- A loose stop block slides in a curved slot in a robot's base. This part keeps it from climbing out.
- Datum: the robot's turning axis, and the machined rim of the slot.
- Slot: 265 to 345 mm radius, 51 mm deep, 44 degrees to each side of its middle.
- Block: 50 mm high; its steel end plates reach out to 344.6 mm radius.
- A finger on the turning column sweeps through the slot between 285 and 317 mm radius and must pass freely.
- Threads in the rim: five M6, 14 mm deep, at 355 mm radius and every 22 degrees, from -44 to +44. The rim ends at 365 mm radius.
- Load: the block's weight, and knocks as it is pushed along.
- It comes off when a crushed block is renewed. 200 a year.

Only the outer edge of the slot is free, because the finger needs the middle. So the keeper is a curved strip along the outside, from 329 to 365 mm radius. It laps almost 16 mm over the block's end plates and leaves 12 mm to the finger. The block keeps 1 mm of height to slide in.

The load is small, and 4 mm of S235 is enough between screws about 136 mm apart. A strip bent from bar would need setting to the radius. Laser cutting gives the curve and the five 6.6 mm holes at once, with no tooling. The strip spans 50 degrees to each side, past both ends of the slot, so that the block is covered wherever it stands. It is blackened, and five screws free it when the block has to be changed.

The part in CadQuery (millimetres):

```python
"""Stop keeper."""

import math
import cadquery as cq

CLEAR = {3: 3.4, 4: 4.5, 5: 5.5, 6: 6.6, 8: 9, 10: 11, 12: 13.5, 16: 17.5, 20: 22}


def polar(radius, angle):
    return radius * math.cos(math.radians(angle)), radius * math.sin(math.radians(angle))


def sector(inner, outer, angle):
    """Part of a ring about Z, that far to each side of -X."""
    return (
        cq.Workplane("XY")
        .moveTo(*polar(outer, 180 - angle))
        .threePointArc((-outer, 0), polar(outer, 180 + angle))
        .lineTo(*polar(inner, 180 + angle))
        .threePointArc((-inner, 0), polar(inner, 180 - angle))
        .close()
    )


CHANNEL = (251, 365)
CHANNEL_ANGLE = 54
KEEPER_SCREWS = [polar(355, 180 + a) for a in range(-44, 45, 22)]

KEEPER_WIDE = 36
KEEPER_THICK = 4

keeper = (
    sector(CHANNEL[1] - KEEPER_WIDE, CHANNEL[1], CHANNEL_ANGLE - 4)
    .extrude(KEEPER_THICK)
    .edges("|Z")
    .fillet(5)
    .faces(">Z")
    .workplane(origin=(0, 0, KEEPER_THICK))
    .pushPoints(KEEPER_SCREWS)
    .hole(CLEAR[6])
)

result = keeper
```
